This part stands between a robot's column and its waist joint, and houses the electrical fittings. Twenty are needed a year.

Take the column's top face as z = 0. It has a Ø130 recess, 3 mm deep, and twelve M6 threads on Ø160, at 0° and every 30° on. The waist joint's underside is at z = 71, with a Ø66 recess, twelve M5 threads on Ø102 from 15° every 30°, and a Ø4 dowel on that circle at 0°. Leads go up through its middle.

Eight panel fittings point outward at z = 47: sockets M20 at 57° and M16 at 103°; fuse holders M16 at 33°, 81° and 147°, each reaching 40 mm inward; push buttons M12 at 13°, 125° and 167°. All must be wired before the unit is set on the column.

Loads are 273 N m of tilt and 372 N m of peak torque, indoors.

Room for the fuse holders decides the shape: a hollow neck, Ø122 outside and Ø112 inside, open at the bottom for wiring on the bench. I turn it from aluminium 6061-T6, drill it from both faces, tap the panel threads in a jig and paint it, with the threads, the spigots, the dowel hole, the screw seats and both joint faces masked, since the spigots have only 0.08 mm of play, the dowel 0.05 mm, and paint under the heads would let the screws slacken.

The 5 mm wall takes the panel threads. As a full ring it has a section modulus of 51,600 mm³, so 273 N m give 5 MPa. The fittings take about a third of the circumference, which that stress allows.

At the foot the neck spreads through a cone to a Ø178 disc, 16 mm high. The M6 heads sink until 9 mm is clamped. Tilt adds 4 × 273 / (12 × 0.16) = 570 N to the most loaded screw.

An 8 mm top wall carries the waist joint's twelve screws. Spigots 2 mm high centre both ends, and a Ø60 opening passes the leads.

The model, in build123d:

```python
"""Waist adapter. Carries the waist module, and the sockets, fuses and release buttons; it is wired on the bench, and no lead goes from it to the column.
z counts from the floor: the column's top face, which is z = 0 in the brief, lies at z = 1000 here."""

import math
from dataclasses import dataclass
from build123d import *

CLEARANCE = {2: 2.4, 2.5: 2.9, 3: 3.4, 4: 4.5, 5: 5.5, 6: 6.6, 12: 13.5}
COUNTERBORE = {2: 4.2, 2.5: 5, 3: 6, 4: 7.5, 5: 9, 6: 11}
PILOT_PLAY = 0.08
LEAD_IN = 0.5
UP = (0, 0, 1)
POWER = 4.4
LIGHT_POWER = 3.2


@dataclass(frozen=True)
class Grommet:
    name: str
    seat: float
    neck: float
    power: float  # the power lead that it takes
    power_lanes: tuple
    bus_lanes: tuple


LARGE_GROMMET = Grommet("Large grommet", 16, 13, POWER, ((-3.2, 0), (3.2, 0)), ((0, -4), (0, 4)))
SMALL_GROMMET = Grommet("Small grommet", 9, 7, LIGHT_POWER, ((-1.3, 0),), ((1.7, 0),))
GROMMET_BODY = 3.5
HOLDER = 1
HOLDER_RISE = 5


@dataclass(frozen=True, kw_only=True)
class Drive:
    name: str
    length: float
    body: float  # outside diameter
    end: float  # diameter of both end bands
    band: float = 0  # where the output band begins
    circle: float  # bolt circle of both faces, with its thread
    screw: float
    pilot: float  # centring bore of both faces
    flange: float  # output flange's thickness
    lug: float = 0  # what a bracket's screws clamp, and how far they go in
    grip: float = 0
    vent: tuple = ()  # angle and height of the vent screw
    cover_bore: float = 0  # all that follows lies inside
    brake: float
    brake_circle: float
    brake_screw: float
    brake_screw_length: float = 12
    brake_grip: float = 7
    brake_plate: float = 2
    brake_body: float = 0  # of a slim brake, which is screwed on by three ears
    carrier: float = 3
    stator: float
    stator_length: float
    yoke: float = 4.2
    motor_lead: float = 1.2  # thickness of its flat three-core lead
    magnet: float
    shaft: float
    shaft_bore: float
    bearing: float
    lip: float = 1  # in front of the floating bearing
    tube: float
    tube_bore: float
    tube_bearing: float
    tube_lip: float = 0.5  # what the tube stops short of the output flange
    code_ring: float  # the output encoder's magnet
    code_disc: float  # the rotor encoder's disc
    code_hub: float = 3
    spline: float
    spline_width: float
    cup: float
    cup_length: float
    cup_pilot: float
    cam_width: float
    boss: float
    boss_length: float
    gear_circle: float
    gear_screw: float
    gear_screw_length: float
    gear_screws: int = 6
    out_circle: float
    out_screw: float
    out_screw_length: float
    out_screws: int
    race: float
    roller: float
    roller_width: float = 12
    pocket_width: float = 0
    gear_pocket: float = 0
    board: str = ""
    z_code: float = 15.5
    z_carrier: float = 29.5
    z_stator: float = 33
    brake_length: float = 12
    end_turn: float = 4
    gear_size: int
    ratio: int
    motor_torque: float
    brake_torque: float
    rated: float
    peak: float
    speed: float
    grams: tuple  # stator, magnets, brake, gear set, output bearing

    z_flange = property(lambda s: s.length - s.flange)
    z_floor = property(lambda s: s.length - RECESS * bool(s.board))
    z_heads = property(lambda s: s.z_flange - 1 - s.gear_screw)
    z_roller = property(lambda s: s.z_flange - s.roller_width)
    z_gear = property(lambda s: s.z_roller - s.cup_length)
    z_seam = property(lambda s: s.z_gear + s.spline_width - SKIRT)
    z_grease = property(lambda s: s.z_gear + s.spline_width + 5)
    z_cam = property(lambda s: s.z_gear + s.cam_width)
    z_washer = property(lambda s: s.z_gear - s.lip - WASHER_ROOM)
    z_wall = property(lambda s: s.z_washer - BEARING_WIDTH)
    z_turns = property(lambda s: s.z_stator + s.stator_length + 0.5)
    z_core = property(lambda s: s.z_stator + s.stator_length - s.end_turn)
    z_seat = property(lambda s: s.z_carrier + s.carrier)
    z_brake = property(lambda s: s.z_carrier - s.brake_length)
    z_brake_heads = property(lambda s: s.z_seat + s.brake_grip - s.brake_screw_length)
    z_shaft = property(lambda s: s.z_code + CODE_RING + 0.5)
    z_hub = property(lambda s: s.z_shaft + s.code_hub)
    z_board = property(lambda s: s.z_code - CODE_GAP)
    z_sockets = property(lambda s: s.z_board - BOARD_THICKNESS)
    z_disc = property(lambda s: s.z_board + OPTICAL_SENSOR + OPTICAL_GAP)
    z_holder = property(lambda s: s.z_sockets - HOLDER_RISE - HOLDER if s.board else 0)
    z_grommet = property(lambda s: s.z_flange + 1 + GROMMET_BODY)
    z_tube = property(lambda s: s.z_board - 3 if s.board else s.z_code)
    z_tube_end = property(lambda s: s.z_flange - s.tube_lip)
    grommet = property(lambda s: LARGE_GROMMET if s.tube_bore > LARGE_GROMMET.neck else SMALL_GROMMET)
    hub_seat = property(lambda s: s.shaft - 1)
    ring_seat = property(lambda s: s.tube - 0.3)
    flat = property(lambda s: s.hub_seat / 2 - FLAT)
    lead_radius = property(lambda s: s.stator / 2 - (5 if s.gear_size > 17 else 3.5))
    lead_slot = property(lambda s: 7 if s.gear_size > 17 else 4.5)
    opening = property(lambda s: s.pilot - 6)
    dowel = property(lambda s: min(s.screw, 4))
    gear_angles = property(lambda s: range(30, 390, 360 // s.gear_screws))
    gear_grip = property(lambda s: s.gear_screw_length - (s.z_heads - s.z_gear))
    out_angles = property(lambda s: range(0, 360, 360 // s.out_screws))


LARGE = Drive(
    name="Large", length=124, body=122, end=114, band=94, circle=102, screw=5, pilot=66, flange=8, lug=8, grip=8, vent=(180, 29), cover_bore=90,
    brake=93, brake_circle=87, brake_screw=3, stator=80, stator_length=26, motor_lead=2.2, magnet=52, shaft=30, shaft_bore=19, bearing=37,
    tube=17, tube_bore=14, tube_bearing=23, code_ring=30, code_disc=40, spline=110, spline_width=14, cup=82, cup_length=42, cup_pilot=26, cam_width=14, boss=52, boss_length=10,
    gear_circle=100, gear_screw=4, gear_screw_length=60, gear_screws=12, out_circle=41, out_screw=6, out_screw_length=25, out_screws=12, race=76, roller=108,
    pocket_width=14, gear_pocket=9.5, board="Drive board", gear_size=32, ratio=160, motor_torque=1.7, brake_torque=2.6, rated=216, peak=372, speed=40, grams=(430, 90, 300, 890, 680))
RECESS = 2.5
SPIGOT = 2
SKIRT = 3
BEARING_WIDTH = 4
WASHER_ROOM = 1
FLAT = 0.8
BOARD_THICKNESS, CODE_GAP, CODE_RING = 1.6, 2.5, 3
OPTICAL_SENSOR, OPTICAL_GAP = 0.95, 0.75  # its height on the board, and the middle of its working range
FACE_ANGLES = range(15, 360, 30)
COLUMN_TOP = 1000
WAIST_DISC, WAIST_DISC_HEIGHT, WAIST_CONE, WAIST_CONE_HEIGHT, WAIST_NECK, WAIST_ROOM, WAIST_PILOT, WAIST_CIRCLE = 178, 16, 140, 32, 122, 112, 130, 160
WAIST_ANGLES, WAIST_LUG = range(0, 360, 30), 9
CHEST_Z = 1195
WAIST_Z = CHEST_Z - LARGE.length
SOCKET_Z = 1047
SOCKETS = {"Power socket": (57, 20), "Data socket": (103, 16)}
FUSE_ANGLES = {"left": 33, "waist": 81, "right": 147}
FUSE_THREAD = 16
RELEASE_ANGLES, RELEASE_THREAD = {"left": 13, "waist": 125, "right": 167}, 12  # buttons that lift the brakes while they are held


def polar(diameter, angle):
    return diameter / 2 * math.cos(math.radians(angle)), diameter / 2 * math.sin(math.radians(angle))


def ring(diameter, angles, z):
    """Points on a bolt circle about z."""
    return [(*polar(diameter, a), z) for a in angles]


def spokes(diameter, angles, z):
    """Points round a rim, each with its outward direction."""
    return [((*polar(diameter, a), z), (*polar(2, a), 0)) for a in angles]


def chamfered(outline):
    """Corners (diameter, z, chamfer) of a turned section as points (radius, z); an entry ("arc", diameter, z) is a point on an arc."""
    corners = [Vector(c[-2] / 2, c[-1]) if c[0] == "arc" else Vector(c[0] / 2, c[1]) for c in outline]
    points = []
    for k, (entry, corner) in enumerate(zip(outline, corners)):
        if entry[0] != "arc" and len(entry) == 3:
            points += [(corner + (other - corner).normalized() * entry[2], False) for other in (corners[k - 1], corners[(k + 1) % len(corners)])]
        else:
            points.append((corner, entry[0] == "arc"))
    return [(p.X, p.Y, on_arc) for p, on_arc in points]


def section(outline, plane=Plane.XZ):
    """Half section of a turned piece."""
    points = chamfered(outline)
    with BuildSketch(plane) as half:
        with BuildLine():
            for k, (r, z, on_arc) in enumerate(points):
                after = points[(k + 1) % len(points)]
                if on_arc:
                    ThreePointArc(points[k - 1][:2], (r, z), after[:2])
                elif not after[2]:
                    Line((r, z), after[:2])
        make_face()
    return half.sketch


def rod(points, way, diameter, depth, mode=Mode.ADD):
    """Cylinders that begin at the points and run against `way`."""
    with Locations(*[Plane(p, z_dir=way) for p in points]):
        Cylinder(diameter / 2, depth, align=(Align.CENTER, Align.CENTER, Align.MAX), mode=mode)


def drill(points, way, diameter, depth):
    """Holes whose mouths lie at the points and face `way`."""
    rod(points, way, diameter, depth, Mode.SUBTRACT)


def counterbore(points, way, size, seat, depth):
    drill(points, way, CLEARANCE[size], depth)
    drill(points, way, COUNTERBORE[size], seat)


def waist_adapter_outline():
    s, z0 = LARGE, COLUMN_TOP
    return [(WAIST_ROOM, z0 - SPIGOT, LEAD_IN), (WAIST_PILOT - PILOT_PLAY, z0 - SPIGOT, LEAD_IN), (WAIST_PILOT - PILOT_PLAY, z0), (WAIST_DISC, z0, 1), (WAIST_DISC, z0 + WAIST_DISC_HEIGHT, 2),
            (WAIST_CONE + 12, z0 + WAIST_DISC_HEIGHT), (WAIST_CONE, z0 + WAIST_CONE_HEIGHT - 4), (WAIST_NECK, z0 + WAIST_CONE_HEIGHT), (WAIST_NECK, WAIST_Z, 1), (s.pilot - PILOT_PLAY, WAIST_Z),
            (s.pilot - PILOT_PLAY, WAIST_Z + SPIGOT, LEAD_IN), (s.opening, WAIST_Z + SPIGOT), (s.opening, WAIST_Z - s.lug, LEAD_IN), (WAIST_ROOM, WAIST_Z - s.lug)]


def panel_holes():
    return [*SOCKETS.values(), *((angle, FUSE_THREAD) for angle in FUSE_ANGLES.values()), *((angle, RELEASE_THREAD) for angle in RELEASE_ANGLES.values())]


s = LARGE
with BuildPart() as adapter:
    revolve(section(waist_adapter_outline()), Axis.Z)
    drill(ring(s.circle, FACE_ANGLES, WAIST_Z), UP, CLEARANCE[s.screw], s.lug)
    drill(ring(s.circle, [0], WAIST_Z), UP, s.dowel + 0.05, s.lug)
    counterbore(ring(WAIST_CIRCLE, WAIST_ANGLES, COLUMN_TOP + WAIST_CONE_HEIGHT), UP, 6, WAIST_CONE_HEIGHT - WAIST_LUG, WAIST_CONE_HEIGHT)
    for angle, thread in panel_holes():
        (point, way), = spokes(WAIST_NECK, [angle], SOCKET_Z)
        drill([point], way, thread, 10)

result = adapter.part
```
